This piece carries each arm of a caged multicopter on from its motor to the guard cage. Take the outer end of the arm tube as datum. The arm has a 10 mm bore that strays by up to 0.2 mm, and a 2.5 mm spring pin crosses it 14 mm inside the datum. At the far end a rubber sleeve of 9.9 mm bore grips the piece from 125 mm outward; the cage node's floor lies at 139 mm and must not be touched. The safety line can pull 40 N sideways, 152 mm from the datum. A student must be able to draw the piece out of the sleeve by hand. One arm in four has to show which way is forward. We need 40 a year, for indoor use.

The moment at the arm's mouth is 40 x 152 = 6,100 N mm. Drawn 7075-T6 tube, 10 x 1 mm, needs only sawing, facing and a short turned spigot, and fits the sleeve with 0.1 mm of squeeze.

The spigot is 9.7 mm in diameter and 25 mm long. That leaves 0.3 mm of play in the arm's nominal bore, enough for its stray and for adhesive. Its shoulder, 10 mm across, is no wider than that nominal bore and can slip into it, so it is no stop. The pin through both tubes sets the length, and must go in before the adhesive sets. At the shoulder the spigot is the weakest section: 6,100 / 48 = 127 MPa, about a quarter of yield.

A 2.5 mm cross hole, 11 mm from the inner end, takes the arm's pin, so the joint does not rest on glue alone. Beyond the shoulder the tube runs 138 mm and ends 1 mm short of the node's floor. Both ends have 0.3 mm chamfers to enter the arm and the rubber. One in four is anodised red, the rest black.

The model, in CadQuery:

```python
"""Extension. From the motor to the cage. Its spigot is bonded into the arm as far as the shoulder, and the arm's pin passes through both.
z = 0 is the spigot's inner end, and z points outward; the arm's outer end, the brief's datum, lies at z = 25.
CAGE_R, MOTOR_R and the START and END values count from the machine's centre."""

import cadquery as cq

CAGE_R = 375
ARM_NODE_FLOOR = 6
MOTOR_R = 200
ARM_START = 34
ARM_L = 196
EXTENSION_D, EXTENSION_WALL, EXTENSION_CHAMFER = 10, 1, 0.3
SPIGOT_D, SPIGOT_L = 9.7, 25  # bonded in the arm, whose drawn bore strays 0.2, with 0.3 of play
EXTENSION_START, EXTENSION_END = ARM_START + ARM_L - SPIGOT_L, CAGE_R - ARM_NODE_FLOOR - 1
EXTENSION_L = EXTENSION_END - EXTENSION_START
MOTOR_CLAMPS = (-16, 16)
PIN_D = 2.5
MOUNT_PIN_R = MOTOR_R + MOTOR_CLAMPS[1]
EXTENSION_PIN = MOUNT_PIN_R - EXTENSION_START

pin = (
    cq.Workplane("YZ", origin=(0, 0, EXTENSION_PIN))
    .circle(PIN_D / 2)
    .extrude(EXTENSION_D, both=True)
)

result = (
    cq.Workplane("XY")
    .circle(SPIGOT_D / 2)
    .extrude(SPIGOT_L)
    .faces(">Z")
    .workplane()
    .circle(EXTENSION_D / 2)
    .extrude(EXTENSION_L - SPIGOT_L)
    .faces("<Z or >Z")
    .edges()
    .chamfer(EXTENSION_CHAMFER)
    .faces(">Z")
    .workplane()
    .hole(EXTENSION_D - 2 * EXTENSION_WALL)
    .cut(pin)
)
```
